A toy robot runs on two AA cells lying side by side. Each cell needs a contact at either end, and one shape should serve for plus and minus. That makes 200,000 a year.

Heights are from the floor, and distances outward from the middle of the cell's bay:

- The bay's end wall is 1.2 mm thick, from 27.2 to 28.4 mm out. It stops 4.4 mm up, above the door, whose top is at 3.3 mm.
- The cell's axis is 10.7 mm high. Cells are 49.2 to 50.5 mm long, with a contact at each end.
- At the plus end, two ribs 6 mm apart stand either side of the contact. Their faces are 23.8 mm out, and keep the flat end of a cell put in the wrong way round off the contact.
- Each contact presses the shortest cell with at least 1 N, and survives the longest.
- A 1.4 mm rivet goes through the wall at 15.8 mm.
- A lead or a fuse leg is soldered to it outside the bay.
- Currents are up to 0.5 A in play.

I make it from one strip of spring-temper phosphor bronze, 0.3 mm thick and 4.4 mm wide, blanked and then bent. Bronze springs, conducts and solders, and nickel plating keeps the contact face clean.

The strip starts outside the wall as a solder tab at 19.6 mm, runs down past the rivet hole, turns under the wall's lower edge and comes up inside as a leaf. No slot through the wall is needed. Its lowest face is at 3.5 mm, 0.2 mm above the door.

The leaf is 8.8 mm long and leans toward the cell. Its crest is 12.6 mm up, within reach of the plus nub as well as the flat minus end. The last 1.2 mm bends back so that a cell slides past it. The leaf is formed about 6 degrees further in than its working position, for an estimated 1.3 N on a 49.2 mm cell. Free, its crest is 24.0 mm out, 0.2 mm behind the ribs' faces, so it can't be formed much further in. A 50.5 mm cell with a 1 mm nub stops on the ribs and pushes the minus leaf back 1.7 mm, against 0.6 mm for the shortest: 1.3 x 1.7 / 0.6 = 3.7 N, or about 500 MPa at the leaf's foot. Spring temper bears that, at a yield of about 600 MPa; a softer strip would stay bent. The wrong way round, the same cell rests its flat end on the ribs and pushes the minus leaf back 2.7 mm: 5.9 N, or about 800 MPa, and even spring temper stays bent. So the leaf survives the longest cell only the right way round. The end wall must get a stop behind the minus leaf, 10 to 12 mm up, its face 26.2 mm out. It halts the leaf after 1.9 mm, at about 550 MPa, and so long a cell then won't go in reversed. At 4.4 mm wide the leaf leaves 0.8 mm to each rib.

CAD program (CadQuery, mm):

```python
"""End contact, its leaf drawn in the working position. It is formed about 6 degrees further in."""

from math import cos, radians, sin, tan
import cadquery as cq


def step(start, distance, angle):
    return start[0] + distance * cos(radians(angle)), start[1] + distance * sin(radians(angle))


CHASSIS_WALL = 1.2
BAY_HALF = 27.2
STRIP, CONTACT_W, CONTACT_BEND, CONTACT_TOP, RIVET_Z, RIVET_D = 0.3, 4.4, 0.6, 19.6, 15.8, 1.4
RIVET_HOLE = RIVET_D + 0.1
DOOR_Z = (2, 3.3)

BAY_OUT = BAY_HALF + CHASSIS_WALL
LEAF_FOOT, LEAF_ANGLE, LEAF_TIP, LEAF_CREST = 2.2, 83.5, (40, 1.2), 24.9
CONTACT_LOW = DOOR_Z[1] + 0.2


def contact_run():
    """The strip's inner face, (x, z): down the outside of the bay's end wall, under it, and up inside as a leaf that bears on the cell."""
    heel = (BAY_OUT - LEAF_FOOT, CONTACT_LOW + STRIP)
    crest = step(heel, (heel[0] - STRIP - LEAF_CREST) / cos(radians(LEAF_ANGLE)), 180 - LEAF_ANGLE)
    return [(BAY_OUT, CONTACT_TOP), (BAY_OUT, heel[1]), heel, crest, step(crest, LEAF_TIP[1], 180 - LEAF_ANGLE - LEAF_TIP[0])]


inner = contact_run()
outer = [
    (BAY_OUT + STRIP, CONTACT_TOP),
    (BAY_OUT + STRIP, CONTACT_LOW),
    (inner[2][0] - STRIP * tan(radians(LEAF_ANGLE / 2)), CONTACT_LOW),
    step(inner[3], STRIP / cos(radians(LEAF_TIP[0] / 2)), 270 - LEAF_ANGLE - LEAF_TIP[0] / 2),
    step(inner[4], STRIP, 270 - LEAF_ANGLE - LEAF_TIP[0]),
]

part = cq.Workplane("XZ").polyline(inner + outer[::-1]).close().extrude(CONTACT_W / 2, both=True)

# the three bends, inside and outside
for corners, radius in ((inner, CONTACT_BEND), (outer, CONTACT_BEND + STRIP)):
    for x, z in corners[1:4]:
        part = part.edges("|Y").edges(cq.selectors.NearestToPointSelector((x, 0, z))).fillet(radius)

# rivet hole
rivet = cq.Workplane("YZ", origin=(BAY_OUT - 1, 0, RIVET_Z)).circle(RIVET_HOLE / 2).extrude(2)

result = part.cut(rivet)
```
